- Holds a main breaker behind a window in a machine's rear panel, and a line filter beside it. Datum: the panel's outer face, the inner side of the right-hand post (seen from the machine's front), and the floor.
- Post: 18 to 48 inside the panel; M5 threads at 33, heights 920 and 1060.
- Window: 79 to 223 from the post, heights 1013 to 1103.
- Breaker: 157 from the post, height 1045; M4 screws 44 either side. Its toggle ends 74 off its back and must stay just behind the panel's face.
- Filter: 67 from the post, same height; M4 screws 35 above and below.
- Cable saddles below, near height 900: M4 pairs 40 apart under the breaker, 32 apart under the filter.
- Earth: three M5 weld studs on the plate's rear face. Mains cord: 102 from the post, height 975; the filter's outgoing cable: 27, height 1000; strap to the frame: 22, height 930.
- Loads: 50 N on the toggle, tugs on the mains cord.
- 100 a year.

Everything hangs from one post, so the bracket is an L: a flange on the post and a plate reaching sideways behind the window. One fold in laser-cut S235 makes it. The earth studs, which the model leaves out, are welded on, and it is painted with the studs masked.

The plate's rear face lies 80 mm inside the panel, so the 74 mm toggle ends 6 mm short of the panel's face.

The sheet is 4 mm thick. That gives an M4 thread one full diameter, so breaker, filter and saddles screw straight into it without nuts behind.

A 50 N push on the toggle acts 157 mm from the post. With a 200 mm high plate that is 7,850 / 533 = 15 MPa, and the breaker gives way by about 0.5 mm, the flange's bending included.

The height of 200 mm, from 890 to 1090, leaves 10 mm above the filter's top screw and 12 below the saddles' screws. The plate reaches 223 mm, past the breaker's far screw.

The model, in OpenSCAD:

```openscad
// Breaker bracket.
// The sizes count x from the panel's outer face into the machine, y from the machine's middle
// toward the post (to the left, seen from behind), and z up from the floor.
// The finished part's origin lies on the plate's rear face, 80 inside the panel's face,
// at the post's inner side and the plate's lower edge, 890 above the floor.

$fn = 96;
eps = 0.01;

THREAD = 4;
CLEAR = 5.5;  // for M5
HALF = 430;
CORD_D = 18;  // mains cord
FEEDER_D = 10;  // the filter's outgoing cable
POST = 30;
STAND_OFF = 18;  // from the panels' faces to the frame
FRAME_Y = HALF - STAND_OFF;
POST_IN = FRAME_Y - POST;
REAR_POST_X = STAND_OFF + POST / 2;
REAR_WINDOW_Y = 159;
PLATE = 4;  // takes one diameter of an M4 thread
BREAKER_X = 80;
BREAKER_Y = 225;
FILTER_Y = 315;
BREAKER_Z = [890, 1090];
CLAMP_Z = 902;
UNIT_Z = 1045;

// y, z
CORD_CLAMP_SEATS = [
    for (side = [-1, 1]) [BREAKER_Y + side * (CORD_D / 2 + 11), CLAMP_Z],
    for (side = [-1, 1]) [FILTER_Y + side * (FEEDER_D / 2 + 11), CLAMP_Z]
];
// x, z
BREAKER_BRACKET_SEATS = [for (z = [920, 1060]) [REAR_POST_X, z]];
// y, z
BREAKER_SEATS = [for (side = [-1, 1]) [BREAKER_Y + side * 44, UNIT_Z]];
LINE_FILTER_SEATS = [for (side = [-1, 1]) [FILTER_Y, UNIT_Z + side * 35]];

function arc(centre, r, from, to, steps = $fn / 4) =
    [for (i = [0 : steps])
        let (a = from + (to - from) * i / steps)
        centre + r * [cos(a), sin(a)]];

// The section of the folded sheet, with an inside radius of one thickness.
module folded() {
    bend = [BREAKER_X - PLATE, POST_IN - 2 * PLATE];
    polygon(concat(
        [[BREAKER_X + PLATE, REAR_WINDOW_Y]],
        arc(bend, 2 * PLATE, 0, 90),
        [[STAND_OFF + 4, POST_IN], [STAND_OFF + 4, POST_IN - PLATE]],
        arc(bend, PLATE, 90, 0),
        [[BREAKER_X, REAR_WINDOW_Y]]
    ));
}

module drill(d) {
    translate([0, 0, -eps])
        cylinder(d = d, h = PLATE + 2 * eps);
}

translate([-BREAKER_X, -POST_IN, -BREAKER_Z[0]])
difference() {
    translate([0, 0, BREAKER_Z[0]])
        linear_extrude(BREAKER_Z[1] - BREAKER_Z[0])
            folded();

    // Tapped holes
    for (seat = concat(BREAKER_SEATS, LINE_FILTER_SEATS, CORD_CLAMP_SEATS))
        translate([BREAKER_X, seat[0], seat[1]])
            rotate([0, 90, 0])
                drill(THREAD);

    // Clearance holes
    for (seat = BREAKER_BRACKET_SEATS)
        translate([seat[0], POST_IN, seat[1]])
            rotate([90, 0, 0])
                drill(CLEAR);
}
```
